Design the rear end of a servo motor, 25.5 mm long, for 8,000 motors a year and splash water. From its joint with the housing: the housing has a 74 mm bore, four M4 threads on an 85 mm circle, 31.5° off the horizontal, and on the same circle a 4 mm dowel at 238.5°, seen from the shaft end, that stands out 3 mm. The winding's solder joints end 5.6 mm ahead of the joint, up to 33.4 mm from the axis. A 35 by 11 mm bearing lies flush with the joint and brings 147 N across and 293 N rearward; a plate clamps it with three M3 screws on a 44 mm circle. A 36.83 mm encoder seats 14.5 mm behind and ends 25.8 mm behind, with two M3 on the same circle, and its gap depends on the distance to the bearing. Two board headers reach 3.1 mm in, 24 to 29 mm above the axis and 19.4 mm wide. On top, 40 mm above the axis and 12.7 mm behind the joint, sits a connector with four M2.5 at 20 by 16 mm. An earth lead needs an M3. A cover with a 66.88 mm lip, hollow to 2.8 mm behind its joint face, closes the rear with four M3, 44 mm across by 70 mm high.

So many bosses, posts and openings in one piece call for die casting, in A380; cutting is left to seats, joint faces and holes.

- **Encoder gap.** The bearing's shoulder and the encoder's face are turned, each held to 0.05 mm, so the gap needs no setting. The rearward thrust lands on that shoulder.
- **Clamping.** The web is 0.2 mm below the joint, so the bearing stands proud and the plate bears on it, not on the web.
- **Room.** A 65 mm chamber round the bearing boss holds encoder, plugs and spare lead; only the encoder's last 0.3 mm stands out, into the cover's hollow. A window, 21.4 by 6.4 mm at its narrowest, lets the headers in, and a 13 mm hole on top lets the leads out.
- **Screws.** Side pockets begin 5 mm behind the joint, so M4 × 12 screws reach 7 mm into the housing and their heads stay inside the outline.
- **Top.** A milled flat about 44 mm wide seals under the connector. Its screw holes are blind.
- **Casting.** The thick lobes are cored from both faces.

CAD program (CadQuery, mm):

```python
"""Rear shield. Z = 0 is the joint with the housing; Z points to the shaft end, so the shield lies at negative Z, all but its lip, and Y points up to the connector."""

import math
import cadquery as cq

FRAME = 80
FLANGE_T = 8
HOUSING_L = 82
SHIELD_L = 25.5
LOBE = 26  # half the width of a flat, up to the corner recess
RECESS_R, EDGE_R = 5, 1.5
DRAFT, CORE_DRAFT, CAST_R, STOCK = 1, 2, 1.2, 0.5
LEAD_IN = 0.5
PORT_PCD = 85
PORT_ANGLE = 31.5
M3_CLEAR, M4_CLEAR = 3.4, 4.5
DOWEL_HOLE_D = 4.2
DOWEL_HOLE_DEPTH = 4
STATOR_BORE = 74
COVER_BORE = 67
LIP_L, LIP_WALL, LIP_PLAY = 4.6, 2.9, 0.03
GROOVE_W = 2
GROOVE_DEPTH = 1.15
GROOVE_AT = 1.1
LIP_RELIEF = 1.6  # keeps the rear lip 2 from the winding's solder joints
REAR_BEARING = (15, 35, 11, 21.4)
BEARING_PLAY = 0.01
RIB_T, RIB_R = 2.5, 0.6
POCKET_Z, POCKET_X, POCKET_Y, POCKET_R, POCKET_EDGE_R = -5, 32.4, 18, 4.2, 1
PAD_W = 44.6  # milled flat under the connector
WEB_Z, WEB_FACE_D = -0.2, 56  # the bearing stands proud of the web, so the retainer clamps it
ROOM_D, ROOM_Z, ROOM_DRAFT = 65.2, -2.8, 1.5  # encoder room
BOSS_D, BOSS_Z, BOSS_FACE_D, RIB_Z = 43.5, -14.5, 64.2, -9
SHOULDER_D = 30
FRONT_CORE_D, FRONT_CORE_L, REAR_CORE_D, REAR_CORE_L, REAR_CORE_X = 3.8, 11, 5, 17, 15.8
POST_PCD, POST_D = 44, 7.8
RETAINER_ANGLES, ENCODER_ANGLES, RIB_ANGLES = (30, 150, 270), (0, 180), (0, 180, 225, 270, 315)
EARTH_R = 28.4
EARTH_ANGLE = 52
WINDOW_R, WINDOW_ANGLE, WINDOW_L, WINDOW_W, WINDOW_CORNER_R = 26.6, 90, 22, 7, 2.2  # the stator's two headers reach through it
SMALL_THREAD_L = 8.5
OUTLET_D, OUTLET_DEPTH = 13, 9
COVER_SCREW_X = 22
COVER_SCREW_Y = 35
ENCODER_SEAT_D = 36.85
ENCODER_SEAT_DEPTH = 1.2
SWIVEL_X = -102.7  # the connector's axis, from the motor's mounting face, which lies 90 ahead of the joint
FOOT_SCREW_X = 10
FOOT_SCREW_Y = 8
FOOT_THREAD_L = 5.5
FOOT_DRILL_L = 6.2


def polar(radius, angle):
    return radius * math.cos(math.radians(angle)), radius * math.sin(math.radians(angle))


def slope(angle):
    return math.tan(math.radians(angle))


def turned(corners, angle):
    """Corners (x, y, ...) turned about the axis."""
    c, s = polar(1, angle)
    return [(x * c - y * s, x * s + y * c, *rest) for x, y, *rest in corners]


def around(corners, count):
    """The corners of one sector, repeated all round."""
    return [corner for k in range(count) for corner in turned(corners, 360 * k / count)]


def both_sides(corners):
    """Corners above the X axis, led in by their mirror image."""
    return [(x, -y, *rest) for x, y, *rest in reversed(corners)] + list(corners)


HOUSING_Z = -FLANGE_T - HOUSING_L
OUTLET_Z = SWIVEL_X - HOUSING_Z
CENTRE = [(0, 0)]
REAR_SCREWS = around(both_sides([polar(PORT_PCD / 2, PORT_ANGLE)]), 2)
LOBE_PORTS, LOBE_CORES = turned(REAR_SCREWS, 90), around(both_sides([(REAR_CORE_X, COVER_SCREW_Y)]), 2)
REAR_DOWEL = polar(PORT_PCD / 2, 270 - PORT_ANGLE)
COVER_SCREWS = around(both_sides([(COVER_SCREW_X, COVER_SCREW_Y)]), 2)
RETAINER_SCREWS = [polar(POST_PCD / 2, angle) for angle in RETAINER_ANGLES]
ENCODER_SCREWS = [polar(POST_PCD / 2, angle) for angle in ENCODER_ANGLES]
EARTH_SCREW = polar(EARTH_R, EARTH_ANGLE)
FOOT_SCREWS = around(both_sides([(FOOT_SCREW_X, FOOT_SCREW_Y)]), 2)


def housing_outline(inset=0):
    """The outline of the housing, drawn in all round by inset."""
    flat, lobe = FRAME / 2 - inset, LOBE - inset
    return around([(flat, lobe, EDGE_R - inset), (lobe, lobe, RECESS_R + inset), (lobe, flat, EDGE_R - inset)], 4)


def rear_outline(inset=0):
    """The outline behind the body screws' pockets, drawn in all round by inset."""
    flat, lobe, pocket_x, pocket_y = FRAME / 2 - inset, LOBE - inset, POCKET_X - inset, POCKET_Y - inset
    quarter = [(flat, pocket_y, POCKET_EDGE_R - inset), (pocket_x, pocket_y, POCKET_R + inset), (pocket_x, lobe, POCKET_EDGE_R - inset),
               (lobe, lobe, RECESS_R + inset), (lobe, flat, EDGE_R - inset)]
    return around(both_sides(quarter), 2)


def rounded(sketch, corners):
    """Draws a closed outline through corners (x, y) on a workplane; a third number rounds that corner."""
    points = [cq.Vector(*corner[:2]) for corner in corners]
    for k, point in enumerate(points):
        radius = corners[k][2] if len(corners[k]) > 2 else 0
        start = point
        if radius:
            back = (points[k - 1] - point).normalized()
            ahead = (points[(k + 1) % len(points)] - point).normalized()
            half = back.getAngle(ahead) / 2
            reach = radius / math.tan(half)
            start = point + back * reach
        sketch = sketch.lineTo(start.x, start.y) if k else sketch.moveTo(start.x, start.y)
        if radius:
            middle = point + (back + ahead).normalized() * (radius / math.sin(half) - radius)
            sketch = sketch.threePointArc(middle, point + ahead * reach)
    return sketch.close()


def drafted(draw, z, length, draft, places=CENTRE):
    """Solids from height z at places (x, y) or (x, y, angle); draw(sketch, inset) gives their outline, which the draft draws in."""
    inset = abs(length) * slope(draft)
    solids = []
    for place in places:
        x, y, angle = (*place, 0)[:3]
        start = cq.Workplane(cq.Plane(origin=(x, y, z), xDir=(*polar(1, angle), 0), normal=(0, 0, 1)))
        end = draw(start, 0).workplane(offset=length)
        solids.append(draw(end, inset).loft(ruled=True, combine=False).val())
    return cq.Workplane("XY").newObject(solids)


def cores(places, diameter, z, length, draft):
    """Drafted round pins from height z."""
    return drafted(lambda sketch, inset: sketch.circle(diameter / 2 - inset), z, length, draft, places)


def revolved(points):
    """A half section through points (radius, z), revolved about Z; a third number rounds that corner."""
    return rounded(cq.Workplane("XZ"), points).revolve(360, (0, 0, 0), (0, 1, 0))


def cleared(contour, z):
    """The space between a turned contour and the height z: what the tool takes away."""
    ends = [(r, z) for r, height in (contour[-1], contour[0]) if height != z]
    return revolved([*contour, *ends])


def discs(places, diameter, z=0):
    """Circles at height z."""
    return cq.Workplane("XY", origin=(0, 0, z)).pushPoints(places).circle(diameter / 2)


def lip(bore, z, way, play=LIP_PLAY):
    """The turned contour of a lip, from its end face over the lead-in to the joint face at z."""
    radius = (bore - play) / 2
    steps = [(bore / 2 - LIP_WALL - 1, LIP_L), (radius - LEAD_IN, LIP_L), (radius, LIP_L - LEAD_IN), (radius, 0), (SWING, 0)]
    return [(r, z + way * along) for r, along in steps]


def groove_sizes(bore, z, way, depth=GROOVE_DEPTH):
    """A lip's O-ring groove: its root diameter, and where its two sides lie."""
    return bore - 2 * depth, z + way * GROOVE_AT, z + way * (GROOVE_AT + GROOVE_W)


def lip_groove(bore, z, way, depth=GROOVE_DEPTH):
    root, near, far = groove_sizes(bore, z, way, depth)
    return revolved([(root / 2, near), (bore / 2, near), (bore / 2, far), (root / 2, far)])


def blind_hole(thread, pitch, depth):
    """A tapped hole down from the origin: the thread, the drill's run-out and its point."""
    drill, bottom = (thread - pitch) / 2, -depth - 2 * pitch
    return revolved([(0, 0), (thread / 2, 0), (thread / 2, -depth), (drill, -depth), (drill, bottom), (0, bottom - drill * slope(31))])


SWING = 57  # clears the shield's corners
REAR_SEAT_R = (REAR_BEARING[1] + BEARING_PLAY) / 2
REAR_SEAT = [(WEB_FACE_D / 2 + 1, WEB_Z + 1), (WEB_FACE_D / 2, WEB_Z), (REAR_SEAT_R + LEAD_IN, WEB_Z), (REAR_SEAT_R, WEB_Z - LEAD_IN),
             (REAR_SEAT_R, -REAR_BEARING[2]), (SHOULDER_D / 2, -REAR_BEARING[2]), (SHOULDER_D / 2, BOSS_Z - 1)]
ENCODER_SEAT = [(BOSS_FACE_D / 2, BOSS_Z - 1), (BOSS_FACE_D / 2, BOSS_Z), (ENCODER_SEAT_D / 2 + 0.3, BOSS_Z), (ENCODER_SEAT_D / 2, BOSS_Z + 0.3),
                (ENCODER_SEAT_D / 2, BOSS_Z + ENCODER_SEAT_DEPTH), (SHOULDER_D / 2 - 1, BOSS_Z + ENCODER_SEAT_DEPTH)]
COVER_SEAT = [(SWING, -SHIELD_L), (COVER_BORE / 2 + LEAD_IN, -SHIELD_L), (COVER_BORE / 2, -SHIELD_L + 2 * LEAD_IN), (COVER_BORE / 2, -SHIELD_L + LIP_L + 1),
              (COVER_BORE / 2 - 1, -SHIELD_L + LIP_L + 2)]


def cast_lip(diameter, z, length):
    """A cast spigot that is turned to this diameter; it rises from a fillet on the face at z."""
    radius, sunk = diameter / 2 + 1.25 * STOCK, z - math.copysign(0.1, length)
    return revolved([(0, sunk), (radius + 1, sunk), (radius + 1, z), (radius, z, 0.8), (radius - abs(length) * slope(CORE_DRAFT), z + length), (0, z + length)])


def cast_seat(diameter, z, length):
    """A cored pocket that is bored to this diameter."""
    radius = (diameter - STOCK) / 2
    return revolved([(0, z), (radius, z), (radius - abs(length) * slope(CORE_DRAFT), z + length, 0.6), (0, z + length)])


def at_rib_root(edge):
    """Whether a rib runs into the casting at this edge; the long edges along its crest do not count."""
    for angle in RIB_ANGLES:
        along, across, z = turned([edge.Center().toTuple()], -angle)[0]
        if BOSS_D / 2 - 1 < along < ROOM_D / 2 + 1 and abs(across) < RIB_T / 2 and RIB_Z < z < ROOM_Z + 0.05:
            return z > RIB_Z + 0.2 or abs(across) < RIB_T / 4
    return False


def rear_shield_casting():
    """The rear shield as it leaves the die, with stock on the faces that are turned or milled."""
    rear, boss_end, room, boss, inside = -SHIELD_L - STOCK, BOSS_Z - STOCK, ROOM_D / 2, BOSS_D / 2, STATOR_BORE / 2 - LIP_WALL
    pad_h = FRAME / 2 + 1.5 * STOCK
    shield = (
        drafted(lambda sketch, inset: rounded(sketch, housing_outline(inset)), STOCK, POCKET_Z - STOCK, DRAFT)
        .union(drafted(lambda sketch, inset: rounded(sketch, rear_outline(inset)), STOCK, rear - STOCK, DRAFT))
        .union(drafted(lambda sketch, inset: sketch.rect(PAD_W - 2 * inset, pad_h - 2 * inset), STOCK, rear - STOCK, DRAFT, [(0, pad_h / 2)]))
    )
    # Lip, and the encoder room with the bearing boss, its posts, its ribs and the headers' window
    shield = (
        shield.union(cast_lip(STATOR_BORE, STOCK, LIP_L))
        .cut(revolved([(0, STOCK), (inside - LEAD_IN, STOCK, CAST_R), (inside, STOCK + LIP_L - LIP_RELIEF), (inside + LIP_RELIEF, STOCK + LIP_L),
                       (0, STOCK + LIP_L)]))
        .cut(revolved([(0, rear), (room + (ROOM_Z - rear) * slope(ROOM_DRAFT), rear), (room, ROOM_Z, CAST_R), (boss, ROOM_Z, CAST_R),
                       (boss - (ROOM_Z - boss_end) * slope(CORE_DRAFT), boss_end), (0, boss_end)]))
    )
    post_z, post_l = ROOM_Z + 0.1, boss_end - ROOM_Z - 0.1
    shield = (
        shield.union(cores([*RETAINER_SCREWS, *ENCODER_SCREWS], POST_D, post_z, post_l, CORE_DRAFT))
        .union(drafted(lambda sketch, inset: sketch.slot2D(POST_D + 2 - 2 * inset, POST_D - 2 * inset), post_z, post_l, CORE_DRAFT,
                       [(*polar(EARTH_R + 1, EARTH_ANGLE), EARTH_ANGLE)]))
        .union(drafted(lambda sketch, inset: sketch.rect(room - boss + 3 - 2 * inset, RIB_T - 2 * inset), post_z, RIB_Z - ROOM_Z, 1.5 * CORE_DRAFT,
                       [(*polar((boss + room) / 2, angle), angle) for angle in RIB_ANGLES]))
        .edges().filter(at_rib_root).fillet(RIB_R)
    )

    def window(sketch, inset):
        return rounded(sketch, around(both_sides([(WINDOW_W / 2 - inset, WINDOW_L / 2 - inset, WINDOW_CORNER_R - inset)]), 2))

    shield = (
        shield.cut(drafted(window, STOCK, ROOM_Z - STOCK, 2.5 * CORE_DRAFT, [(*polar(WINDOW_R, WINDOW_ANGLE), WINDOW_ANGLE)]))
        .cut(cast_seat(REAR_BEARING[1], STOCK, -REAR_BEARING[2]))
        .cut(cores(CENTRE, SHOULDER_D - STOCK, boss_end, STOCK - REAR_BEARING[2] - boss_end, 2 * CORE_DRAFT))
    )
    # The thick lobes are cored from both faces
    return (
        shield.cut(cores(LOBE_PORTS, FRONT_CORE_D, STOCK, -FRONT_CORE_L, CORE_DRAFT))
        .cut(cores(LOBE_CORES, REAR_CORE_D, rear, REAR_CORE_L, CORE_DRAFT))
    )


shield = (
    rear_shield_casting()
    .cut(cq.Workplane("XY", origin=(0, FRAME / 2, 0)).box(FRAME, 2, FRAME, centered=(True, False, True)))
    .cut(cleared(lip(STATOR_BORE, 0, 1), 2 * LIP_L))
    .cut(lip_groove(STATOR_BORE, 0, 1))
)
# Seats of bearing, encoder and cover
for contour, z in ((REAR_SEAT, LIP_L), (ENCODER_SEAT, -SHIELD_L), (COVER_SEAT, -SHIELD_L - 1)):
    shield = shield.cut(cleared([*contour, (0, contour[-1][1])], z))
shield = (
    shield.cut(discs(REAR_SCREWS, M4_CLEAR).extrude(POCKET_Z))
    .cut(discs([REAR_DOWEL], DOWEL_HOLE_D).extrude(-DOWEL_HOLE_DEPTH))
    .cut(discs(RETAINER_SCREWS, M3_CLEAR).extrude(BOSS_Z))
)
small_hole = blind_hole(3, 0.5, SMALL_THREAD_L).rotate((0, 0, 0), (1, 0, 0), 180)
for z, places in ((-SHIELD_L, COVER_SCREWS), (BOSS_Z, [*ENCODER_SCREWS, EARTH_SCREW])):
    for x, y in places:
        shield = shield.cut(small_hole.translate((x, y, z)))
# Cable outlet and the connector's four M2.5
foot = cq.Plane(origin=(0, FRAME / 2, OUTLET_Z), xDir=(0, 0, 1), normal=(0, 1, 0))
shield = (
    shield.cut(cq.Workplane(foot).circle(OUTLET_D / 2).extrude(-OUTLET_DEPTH))
    .cut(cq.Workplane(foot).pushPoints(FOOT_SCREWS).circle(2.5 / 2).extrude(-FOOT_THREAD_L))
    .cut(cq.Workplane(foot).pushPoints(FOOT_SCREWS).circle(2.05 / 2).extrude(-FOOT_DRILL_L))
)

result = shield
```
